- The pressure end of a three-plunger water pump; 5,000 a year.
- Datum: the joint face with the crankcase, on the middle plunger's axis.
- Plungers: 20 mm, 36 mm apart, reaching 60.1 mm in.
- Crankcase: M10 screws at ±71 mm, level with the plungers; 6 mm dowels at ±60.5 mm, 7.5 mm higher, standing 7 mm proud.
- Each plunger's seals: a carrier with an M33 x 1.5 thread and a 30.5 mm body, ending 28 mm in, then a 20 x 28 x 5 mm seal. The carrier's cross holes, 23 mm in, need inlet water.
- Each plunger's two valves: seats with a 16 mm spigot and a 19.5 mm flange, 29 mm under M22 x 1.5 plugs, removable from outside.
- O-rings: 27 x 2 mm on each carrier's body, 13.5 x 1.5 mm on each seat's spigot, 19 x 2 mm under each plug's flange, in a recess 22.6 mm wide and 3.5 mm deep.
- Hoses: 1/2 NPT in, 3/8 NPT out, on either side.
- Load: 155 bar, 4.9 kN per plunger, at times the middle and an outer one together.
- Water to 60 °C, detergent.

Pressure-tight metal that stands warm water points to forged brass: CW617N, hot forged about the plungers' plane, machined from five sides and chromed.

The main passages are straight drillings. Inlet valves face forward, discharge valves face up, and one vertical drilling per plunger joins them through a 22 mm chamber. The chamber ends 63 mm in, 2.9 mm beyond the plunger. Two galleries, 17.25 and 11 mm, run right through, so each hose fits on either side. A 4 mm wide pocket opens each carrier's bore to the inlet gallery.

The ears are 16 mm thick. The nearer screw takes 4.9 kN x (107/142 + 1/2) = 6.1 kN, so the roots are blended at R4; they remain the place to test. One dowel has a round hole and the other a 7 mm slot, so their spacing needn't be exact. Both seal bores have 30 degree lead-ins for the seals. The valves' bores have them too: the O-rings, 16.6 mm across on the seats and 23.4 mm on the plugs, would be cut at sharp mouths of 16 and 22.6 mm, so these open to 17 and 23.6 mm. That leaves each seat's flange a step 1.25 mm wide to bear on.

The part in build123d (millimetres):

```python
"""Head. The origin lies 147 mm behind the joint face, on the middle plunger's axis; x points forward, into the head, and z up."""

from math import cos, radians, sin, sqrt, tan
from build123d import *

PITCH = 36
CYLINDERS = (-PITCH, 0, PITCH)
FORGE_DRAFT = 1.5
JOINT_X = 147
EAR_Y = 71
EAR_R = 11
EAR_ROOT = (52, 16.5)
DOWEL_Y = 60.5
DOWEL_Z = 7.5
DOWEL_D = 6
DOWEL_OUT = 7
DOWEL_SLOT = 7
SHAFT_L = 254
PRESS = 0.02
FACE_X, TOWER_X, TOWER_Z, TOWER_D, TOWER_WEB = 218, 198, 48, 35, 22
FLANGE_T, FLANGE_R, BARREL_R, EAR_T, EAR_BLEND, SPOT_D, HEAD_HOLE_D = 6, 25, 21.5, 16, 4, 18.5, 11
BROW_Z, BROW_R, FORGE_STOCK = 13.5, 17.5, 1
OUTLET_Z, OUTLET_Y, OUTLET_BOSS, SIDE_RIB_Y, SIDE_RIB_END = 28, 60, 26, 61.5, -22
INLET_X, INLET_Z, INLET_Y, INLET_BOSS, INLET_RIB_Y = 170, -28, 56.5, 30, PITCH + BARREL_R + 0.3
INLET_GALLERY, OUTLET_GALLERY, OUTLET_DRILL = 17.25, 11, (14, 17)  # right through; the far ports are plugged
NPT_12, NPT_38 = (21.34, 1.814, 15.5), (17.15, 1.411, 12)  # 1/2 NPT inlets, 3/8 NPT outlets, a turn deeper than a tight fitting goes
NPT_E1 = {NPT_12: 19.77, NPT_38: 15.93}
NPT_TAPER, PORT_CHAMFER = 1 / 16, 0.35
CASE_THREAD, CASE_BORE, HP_SEAL_X, HP_SEAT_X, HP_SEAL = (33, 1.5, 10.5), 30.5, 175, 181, (20, 28, 5)
LEAD_IN, LEAD_ANGLE = 0.9, 30  # both seal bores open wider than their free seals
CHAMBER_D, CHAMBER_X, LINK_D, BLEED_D, BLEED_W, BLEED_DROP = 22, 210, 10, 22, 4, 9.5
PLUG_THREAD, PLUG_RING_SEAT, VALVE_DEPTH, SEAT_D = (22, 1.5, 14.5), (22.6, 3.5), 29, 16
VALVE_LEAD_IN = 1  # the O-rings of seats and plugs stand up to 0.8 wider than their bores
UP, DOWN = (Align.CENTER, Align.CENTER, Align.MIN), (Align.CENTER, Align.CENTER, Align.MAX)
SIDES = (-1, 1)


def slope(angle):
    return tan(radians(angle))


def facing(x, y, z, way):
    """A place whose z axis looks along an axis of the pump."""
    return Location((x, y, z), {"+X": (0, 90, 0), "-X": (0, -90, 0), "+Y": (-90, 0, 0), "-Y": (90, 0, 0), "+Z": (0, 0, 0), "-Z": (180, 0, 0)}[way])


def turned(*points):
    """The solid that an outline of (diameter, z) gives about z."""
    with BuildPart() as body:
        with BuildSketch(Plane.XZ):
            Polygon(*[(d / 2, z) for d, z in points], align=None)
        revolve(axis=Axis.Z)
    return body.part


def holes(places, *steps):
    """Cuts a stepped hole of (diameter, depth) below each place."""
    depths = [0, *(depth for _, depth in steps)]
    tool = turned((0, 0), *[(d, -z) for (d, depth), start in zip(steps, depths) for z in (start, depth)], (0, -depths[-1]))
    add([place * tool for place in places], mode=Mode.SUBTRACT)


def tap_drill(thread):
    """The core hole of a thread."""
    steps = 20 if thread[0] < 14 else 4
    return round((thread[0] - thread[1]) * steps) / steps


def tapped(thread, drilled=0):
    """The steps of a tapped hole: the thread, and the tap drill 2 pitches deeper at least."""
    d, pitch, depth = thread
    return (d, depth), (tap_drill(thread), max(depth + 2 * pitch, drilled))


def reamed(d, depth):
    """The steps of a blind reamed hole, with its drill 1 deeper."""
    return (d, depth), (round(d - 0.2, 1), depth + 1)


def pipe_major(size, depth):
    """The major diameter of an NPT thread, so deep in its port."""
    return NPT_E1[size] + 0.8 * size[1] - depth * NPT_TAPER


def pipe_minor(size, depth):
    return pipe_major(size, depth) - 1.6 * size[1]


def off_parting(edges):
    """Those edges of a quarter that don't lie in its planes of symmetry."""
    return edges.filter_by(lambda e: abs(e.center().Y) > 0.2 and abs(e.center().Z) > 0.2)


def ear_outline():
    """Both ears of the joint between case and head."""
    with BuildSketch() as outline:
        with BuildLine():
            TangentArc((EAR_Y + EAR_R, 0), (EAR_Y + EAR_R * sin(radians(16)), EAR_R * cos(radians(16))), tangent=(0, 1))
            Polyline((EAR_Y + EAR_R * sin(radians(16)), EAR_R * cos(radians(16))), EAR_ROOT, (EAR_ROOT[0], 0), (EAR_Y + EAR_R, 0))
        make_face()
        mirror(about=Plane.XZ)
        mirror(about=Plane.YZ)
    return outline.sketch


def drafted(rear, front, width, height):
    """A block on y > 0 that narrows away from the parting plane, z = 0, up or down to that height."""
    with BuildPart() as block:
        with BuildSketch(Plane.XY if height > 0 else Plane.XY.reverse()):
            with Locations(((rear + front) / 2, 0)):
                Rectangle(front - rear, 2 * width)
        extrude(amount=abs(height), taper=FORGE_DRAFT)
        split(bisect_by=Plane.XZ, keep=Keep.BOTTOM)
    return block.part


def port_boss(x, z, d):
    """A round boss along y, with the drafted rib that ties it to the parting plane."""
    side = 1 if z > 0 else -1
    foot = d / 2 / cos(radians(FORGE_DRAFT)) + abs(z) * slope(FORGE_DRAFT)
    with BuildPart() as boss:
        with BuildSketch(Plane.XZ):
            with BuildLine():
                arc = CenterArc((x, z), d / 2, side * FORGE_DRAFT, side * (180 - 2 * FORGE_DRAFT))
                Polyline(arc @ 1, (x - foot, 0), (x + foot, 0), arc @ 0)
            make_face()
        extrude(amount=-SIDE_RIB_Y - 1)
    return boss.part


def head_top():
    """The quarter of the forging above the plungers: valve towers, outlet boss, barrels and the brow of the front face."""
    with BuildPart() as outlet:
        add(port_boss(TOWER_X, OUTLET_Z, OUTLET_BOSS))
        add(drafted(JOINT_X, FACE_X, SIDE_RIB_Y, 60), mode=Mode.INTERSECT)
        split(bisect_by=Plane.XZ.offset(-PITCH), keep=Keep.BOTTOM)
        fillet(off_parting(outlet.faces().sort_by(Axis.Y)[-1].edges()), 1.5)
    with BuildPart() as top:
        for z in (0, TOWER_Z + FORGE_STOCK):
            grow = (TOWER_Z - z) * slope(FORGE_DRAFT)
            with BuildSketch(Plane.XY.offset(z)) as plan:
                with Locations(*[(TOWER_X, y) for y in CYLINDERS]):
                    Circle(TOWER_D / 2 + grow)
                with Locations((TOWER_X, 0)):
                    Rectangle(TOWER_WEB + 2 * grow, 2 * PITCH)
                fillet([v for v in plan.vertices() if abs(abs(v.X - TOWER_X) - TOWER_WEB / 2 - grow) < 0.01], 4.5 - grow)
        loft(ruled=True)
        split(bisect_by=Plane.XZ, keep=Keep.BOTTOM)
        add(outlet.part)
        fillet(off_parting(top.edges(Select.NEW)), 4)
        for x, length, r, crown, valley, blend in ((JOINT_X + 1, TOWER_X - JOINT_X - 9, BARREL_R, BARREL_R, 10, 6),
                (TOWER_X, FACE_X + 8 - TOWER_X, BROW_R, BROW_Z, 8.5, 3)):
            with BuildSketch(Plane.YZ.offset(x)) as lobes:
                with Locations(*[(y, crown - r) for y in CYLINDERS]):
                    Circle(r)
                Rectangle(2 * PITCH, 2 * valley)
                fillet([v for v in lobes.vertices() if abs(abs(v.X) - PITCH / 2) < 8 and v.Y > 0], blend + 2)
                Rectangle(SHAFT_L, SHAFT_L, align=Align.MIN, mode=Mode.INTERSECT)
            extrude(amount=length)
            fillet(off_parting(top.edges(Select.NEW)), blend)
    return top.part


def head_bottom():
    """The quarter of the forging round the inlet valves and their gallery."""
    side = PITCH + sqrt(BROW_R ** 2 - (BROW_R - BROW_Z) ** 2)
    lobe = side - PITCH + INLET_Z * slope(FORGE_DRAFT)
    with BuildPart() as bottom:
        add(port_boss(INLET_X, INLET_Z, INLET_BOSS))
        add(drafted(JOINT_X, FACE_X, INLET_RIB_Y, -60), mode=Mode.INTERSECT)
        with BuildSketch(Plane.YZ.offset(INLET_X)) as lobes:
            with Locations(*[(y, INLET_Z) for y in CYLINDERS]):
                Circle(lobe)
            Polygon((-PITCH, 0), (-PITCH, INLET_Z - 9), (PITCH, INLET_Z - 9), (PITCH + lobe, INLET_Z), (side, 0), align=None)
            fillet([v for v in lobes.vertices() if abs(v.Y - INLET_Z + 9) < 0.01], 4)
            Rectangle(SHAFT_L, SHAFT_L, align=(Align.MIN, Align.MAX), mode=Mode.INTERSECT)
        extrude(amount=FACE_X + 8 - INLET_X)
        fillet(bottom.edges(Select.NEW).filter_by(lambda e: e.center().Y > PITCH + 12 and e.center().Z < -1), 2.5)
    return bottom.part


def head_flange(thickness, flank):
    """The quarter of the joint flange, with its ear, whose root is blended into that flank of the head."""
    rear = JOINT_X - FORGE_STOCK - 0.7
    with BuildPart() as ear:
        add(flank)
        add(drafted(rear, JOINT_X + EAR_T + 0.8, SHAFT_L, 30))
        fillet(off_parting(ear.edges(Select.NEW)).sort_by(Axis.Y)[-1], EAR_BLEND)
        extrude(Plane.YZ.offset(JOINT_X - 5) * ear_outline(), amount=TOWER_X - JOINT_X, mode=Mode.INTERSECT)
        fillet(off_parting(ear.edges()).filter_by_position(Axis.X, JOINT_X + EAR_T, TOWER_X).sort_by(Axis.Y)[-1], 1.2)
    with BuildPart() as flange:
        with BuildSketch(Plane.YZ.offset(JOINT_X - 5)):
            SlotCenterToCenter(2 * PITCH, 2 * FLANGE_R)
        extrude(amount=thickness + 10)
        add(drafted(rear, JOINT_X + thickness + 0.6, SHAFT_L, 30), mode=Mode.INTERSECT)
        fillet(off_parting(flange.faces().sort_by(Axis.X)[-1].edges()), 2)
        add(ear.part)
    return flange.part


def head_forging():
    """The head before it is machined. Under the parting plane the side rib runs out into the valve block."""
    top = head_top()
    with BuildPart() as under:
        add(mirror(top, Plane.XY, mode=Mode.PRIVATE))
        with BuildSketch(Plane.YZ.offset(JOINT_X)):
            with BuildLine():
                arc = TangentArc((SIDE_RIB_Y + 0.3, 0), (PITCH + 12, SIDE_RIB_END), tangent=(-slope(4), -1))
                Polyline(arc @ 1, (0, SIDE_RIB_END), (0, 0), arc @ 0)
            make_face()
        extrude(amount=FACE_X - JOINT_X - 2, mode=Mode.INTERSECT)
    with BuildPart() as barrel:
        with Locations(facing(JOINT_X, PITCH, 0, "+X")):
            Cylinder(BARREL_R, EAR_T + 2 * EAR_BLEND, align=UP)
        split(bisect_by=Plane.XY)
    inlet_rib = drafted(JOINT_X, JOINT_X + EAR_T + 2 * EAR_BLEND, INLET_RIB_Y, 25)
    with BuildPart() as head:
        add([top, head_flange(FLANGE_T, barrel.part), under.part, head_bottom(), mirror(head_flange(2 * FLANGE_T, inlet_rib), Plane.XY, mode=Mode.PRIVATE)])
        for side in SIDES:
            split(bisect_by=Plane((FACE_X + FORGE_STOCK + 1.2, 0, 0), z_dir=(-1, 0, side * slope(FORGE_DRAFT))))
        mirror(about=Plane.XZ)
    return head.part


VALVE_PORTS = [facing(FACE_X, y, INLET_Z, "+X") for y in CYLINDERS] + [facing(TOWER_X, y, TOWER_Z, "+Z") for y in CYLINDERS]


def dowel_slot():
    """The far dowel stands in a slot, so that the spacing of the two needn't be exact."""
    with BuildSketch(Plane.YZ.offset(JOINT_X)) as slot:
        with Locations((DOWEL_Y, DOWEL_Z)):
            SlotOverall(DOWEL_SLOT, DOWEL_D + PRESS)
    return slot.sketch


def pipe_port(size, drill):
    """An NPT port below z = 0: countersink, taper thread, and the tapered core that runs out into the drilled hole."""
    d, _, depth = size
    run_out = (pipe_minor(size, 0) - drill) / NPT_TAPER
    return turned((0, 0), (d + 2 * PORT_CHAMFER, 0), (pipe_major(size, 0.4), -0.4), (pipe_major(size, depth), -depth),
                  (pipe_minor(size, depth), -depth), (drill, -run_out), (0, -run_out))


SEAL_BORES = ((CASE_BORE, JOINT_X + tapped(CASE_THREAD)[1][1]), (HP_SEAL[1], HP_SEAL_X))  # diameter, and x of the mouth

with BuildPart() as head:
    add(head_forging())
    with Locations((JOINT_X, 0, TOWER_Z)):
        Box(FACE_X - JOINT_X, 2 * SHAFT_L, SHAFT_L, align=(Align.MIN, Align.CENTER, Align.MAX), mode=Mode.INTERSECT)
    holes([facing(JOINT_X, y, 0, "-X") for y in CYLINDERS], *tapped(CASE_THREAD),
          (CASE_BORE, HP_SEAL_X - JOINT_X), (HP_SEAL[1], HP_SEAT_X - JOINT_X), (CHAMBER_D, CHAMBER_X - JOINT_X))
    for d, x in SEAL_BORES:
        with Locations(*[facing(x, y, 0, "+X") for y in CYLINDERS]):
            Cone((d + LEAD_IN) / 2, d / 2, LEAD_IN / 2 / slope(LEAD_ANGLE), align=UP, mode=Mode.SUBTRACT)
    holes([facing(JOINT_X, -DOWEL_Y, DOWEL_Z, "-X")], *reamed(DOWEL_D + PRESS, DOWEL_OUT + 1))
    extrude(dowel_slot(), amount=DOWEL_OUT + 1, mode=Mode.SUBTRACT)
    holes([facing(INLET_X - BLEED_W / 2, y, -BLEED_DROP, "-X") for y in CYLINDERS], (BLEED_D, BLEED_W))  # cools the seals from the inlet
    holes(VALVE_PORTS, PLUG_RING_SEAT, tapped(PLUG_THREAD)[0], (PLUG_THREAD[0] - PLUG_THREAD[1], VALVE_DEPTH))
    holes(VALVE_PORTS[:3], (SEAT_D, FACE_X - INLET_X))
    holes(VALVE_PORTS[3:], (SEAT_D, TOWER_Z), (LINK_D, TOWER_Z - INLET_Z))
    for d, depth in ((PLUG_RING_SEAT[0], 0), (SEAT_D, VALVE_DEPTH)):  # lead-ins for the O-rings of plugs and seats
        with Locations(*[port * Pos(0, 0, -depth) for port in VALVE_PORTS]):
            Cone(d / 2, (d + VALVE_LEAD_IN) / 2, VALVE_LEAD_IN / 2 / slope(LEAD_ANGLE), align=DOWN, mode=Mode.SUBTRACT)
    for side, way in zip(SIDES, ("-Y", "+Y")):
        inlet, outlet = facing(INLET_X, side * INLET_Y, INLET_Z, way), facing(TOWER_X, side * OUTLET_Y, OUTLET_Z, way)
        add([inlet * pipe_port(NPT_12, INLET_GALLERY), outlet * pipe_port(NPT_38, OUTLET_DRILL[0])], mode=Mode.SUBTRACT)
        holes([inlet], (INLET_GALLERY, INLET_Y))
        holes([outlet], OUTLET_DRILL, (OUTLET_GALLERY, OUTLET_Y))
        holes([facing(INLET_X, side * EAR_Y, INLET_Z, way)], (INLET_BOSS + 1, EAR_Y - INLET_Y))
        holes([facing(TOWER_X, side * (OUTLET_Y + 3), OUTLET_Z, way)], (OUTLET_BOSS + 1, 3))
        holes([facing(JOINT_X + EAR_T + 3, side * EAR_Y, 0, "+X")], (SPOT_D, 3), (HEAD_HOLE_D, EAR_T + 3))

result = head.part
```
